Needed: the pump rotor of a pool cleaning robot. It draws water up through the filters and throws it out of the top, which also presses the robot to the wall.

Heights are from the end of the upright motor shaft. The shaft is 8 mm thick, with a flat 3 mm from its axis over the last 16 mm and an M4 thread in its end. Its last 2 mm taper to 6.5 mm. The seal housing's top is at −17.4 mm. A round duct, 63 mm at its narrowest, starts at −16 mm. A fixed grille hangs at +13 mm and may sag by 3 mm; the M4 screw's head is 3.1 mm high.

The motor turns clockwise seen from above, 2,800 rpm at 0.25 N m, 0.32 N m at most. We want 15 m³/h or more of chlorinated water, with fine grit in it. 20,000 a year, from a mould without slides.

Much water at little pressure calls for an axial rotor. Mine is 60 mm across, which leaves at least 1.5 mm to the duct for grit and play.

Three blades each rise 15 mm over 84°, a pitch of 64 mm a turn. Without slip, 46.7 turns a second through the 26.7 cm² between hub and tip would move 29 m³/h, so 15 m³/h needs 52 % of that. The flow is still to be tested.

Three times 84° is 252°, so the blades don't overlap from above. The mould's parting climbs along each blade and needs no slides.

The blades are 2.2 mm thick, measured upright, in polypropylene with 30 % glass, which is stiff and takes up hardly any water. The 14 mm hub runs from −16 to +3 mm. Borne evenly below the shaft's taper, the torque would press its flat with about 320 / (14 x 2.65² / 2) = 6.5 MPa, which needs no metal insert. As drawn it isn't borne evenly: the bore's 0.6° draft sets its flat 0.01 mm off the shaft's at the top but 0.18 mm at the bottom, so only the top few millimetres bear, and the top 4 mm, half of them narrowed by the taper, would see about 29 MPa. Before the mould is made, the bore's flat must lose its draft and lie 3.01 mm from the axis over all 16 mm; the bore's round side keeps its draft. With the screw's head at +6.1 mm, 6.9 mm remain to the grille, or 3.9 mm when it sags.

CAD program (FreeCAD, mm):

```python
"""Impeller. Z points up along the motor shaft, whose end lies at Z = 174."""

from math import radians, tan
import FreeCAD as App
import Part
from FreeCAD import Vector

FINE_DRAFT = 0.6
LARGE_CLEAR = 4.5
SHAFT_D = 8
SHAFT_FLAT = 3
IMPELLER_D, IMPELLER_HUB, IMPELLER_Z, BLADES, BLADE_SWEEP, BLADE_T = 60, 14, (158, 177), 3, 84, 2.2

ORIGIN, AXIS = Vector(0, 0, 0), Vector(0, 0, 1)


def post(d, z0, z1, draft=FINE_DRAFT):
    """A round boss or hole, d across at z0, narrowing toward z1 by the draft."""
    h = abs(z1 - z0)
    base = Vector(0, 0, min(z0, z1))
    if not draft:
        return Part.makeCylinder(d / 2, h, base)
    r0, r1 = d / 2, d / 2 - h * tan(radians(draft))
    return Part.makeCone(r0, r1, h, base) if z1 > z0 else Part.makeCone(r1, r0, h, base)


def rectangle(x0, x1, y0, y1, z):
    corners = [Vector(x1, y0, z), Vector(x1, y1, z), Vector(x0, y1, z), Vector(x0, y0, z)]
    return Part.makePolygon(corners + corners[:1])


def shaft_end(z0, z1, play=0, draft=0):
    """The 8 mm motor shaft where it has its flat, or the bore for it, which widens toward z0."""
    x = SHAFT_FLAT + play
    by = (z1 - z0) * tan(radians(draft))
    flat = Part.makeLoft([
        rectangle(x, x + 4, -5, 5, z1),
        rectangle(x + by, x + 4 - by, -5 + by, 5 - by, z0),
    ], True, True)
    return post(SHAFT_D + 2 * play, z1, z0, -draft).cut(flat)


def blade(below=BLADE_T / 2, above=BLADE_T / 2, reach=IMPELLER_D / 2):
    """A right-hand screw surface of even pitch, given thickness: turning clockwise from above, it lifts the water."""
    low, rise = IMPELLER_Z[0] + 2, IMPELLER_Z[1] - IMPELLER_Z[0] - 4
    sections = []
    for k in range(7):
        z = low + rise * k / 6
        corners = [Vector(r, 0, h) for r, h in ((6, z - below), (reach, z - below), (reach, z + above), (6, z + above))]
        section = Part.makePolygon(corners + corners[:1])
        sections.append(section.rotated(ORIGIN, AXIS, BLADE_SWEEP * k / 6))
    return Part.makeLoft(sections, True, False, False, 8)


hub = post(IMPELLER_HUB, *IMPELLER_Z)
under = blade(30, 0).common(post(IMPELLER_HUB + 0.7, *reversed(IMPELLER_Z)))  # under a blade the hub is drafted downward
root = blade().fuse(under).removeSplitter()
impeller = hub.multiFuse([root.rotated(ORIGIN, AXIS, 360 * k / BLADES) for k in range(BLADES)]).removeSplitter()
impeller = impeller.cut(shaft_end(IMPELLER_Z[0], IMPELLER_Z[1] - 3, 0.01, FINE_DRAFT))
impeller = impeller.cut(post(LARGE_CLEAR, IMPELLER_Z[1] - 3, IMPELLER_Z[1], draft=0))

result = impeller
Part.show(result)
```
